- The fixed part of a small outrunner motor: it holds stator and bearings and bolts to an arm.
- Datum: mounting face at z = 0, on the motor's axis.
- Arm: four M3 screws from below on a 16 mm circle, reaching z = 3.1. They must not touch the coils, which begin at z = 4.
- Stator core: bore 11 mm, from z = 5.2 to 11.5, bonded on.
- Two bearings 4 x 9 x 4: one from z = 2.5 to 6.5, one from 7.5 to 11.5. Their shields are 7.4 mm across and must stay free.
- Three motor wires, 1.8 mm thick, come down 8 mm from the axis and leave sideways at z = 1.3.
- Rotor: bore 24.5 mm inside its magnets, from z = 4.6 up.
- Loads: 17 N upward through the lower bearing; 0.2 N m on the core.
- Dusty, outdoors. 1,600 a year.

Bearing seats and stator must share one axis, so the base is turned from 7075 bar, and the holes and scallops are milled afterwards.

The tube fits between a 9 mm bearing and an 11 mm core. Its outside is 10.96 mm, for a thin film of adhesive, and its bore 8.99 mm, for a light press with retaining compound. That leaves a wall of nearly 1 mm. At 0.2 N m the bond carries 36 N over about 210 mm², under 0.2 MPa.

A 1 mm rib parts the bearings. The lower one pushes up against it under thrust. Its 8 mm bore touches the outer rings only and clears the shields. A 12.4 mm shoulder sets the core's height at 5.2 mm.

The foot is a disc 21.4 mm across and 3.3 mm thick, so the screws use nearly all of its thread and end inside it. Four scallops cut in to 6.4 mm from the axis. One lets the wires out, and the others save weight.

CAD program (CadQuery, mm):

```python
"""Motor base."""

import cadquery as cq

MOTOR_PCD = 16
GLUE_GAP = 0.04                             # on diameter
STATOR_Z = 5.2
BASE_D, BASE_T, TUBE_D, SHOULDER_D, SCALLOP_D, SCALLOP_AT = 21.4, 3.3, 11, 12.4, 10.4, 11.6
BEARING_D = 9
BEARING_W = 4
BEARING_Z, RIB_W, RIB_D = 2.5, 1, 8
BEARING_SEAT_D = BEARING_D - 0.01           # N6, with retaining compound
UPPER_BEARING_Z = BEARING_Z + BEARING_W + RIB_W
TUBE_TOP = UPPER_BEARING_Z + BEARING_W
LEAD_IN = 0.3


def turned(profile):
    """Revolves an (r, z) profile about z."""
    return cq.Workplane("XZ").polyline(profile).close().revolve(360, (0, 0, 0), (0, 1, 0))


seat, tube = BEARING_SEAT_D / 2, (TUBE_D - GLUE_GAP) / 2
base = turned([
    (seat + LEAD_IN, 0),
    (BASE_D / 2, 0),
    (BASE_D / 2, BASE_T),
    (SHOULDER_D / 2, BASE_T),
    (SHOULDER_D / 2, STATOR_Z),
    (tube, STATOR_Z),
    (tube, TUBE_TOP - 0.2),
    (tube - 0.2, TUBE_TOP),
    (seat + LEAD_IN, TUBE_TOP),
    (seat, TUBE_TOP - LEAD_IN),
    (seat, UPPER_BEARING_Z),
    (RIB_D / 2, UPPER_BEARING_Z),
    (RIB_D / 2, UPPER_BEARING_Z - RIB_W),
    (seat, UPPER_BEARING_Z - RIB_W),
    (seat, LEAD_IN),
])

scallops = cq.Workplane("XY").polarArray(SCALLOP_AT, 0, 360, 4).circle(SCALLOP_D / 2).extrude(BASE_T)
motor_holes = cq.Workplane("XY").polarArray(MOTOR_PCD / 2, 45, 360, 4).circle(1.5).extrude(BASE_T)

result = base.cut(scallops).cut(motor_holes)
```
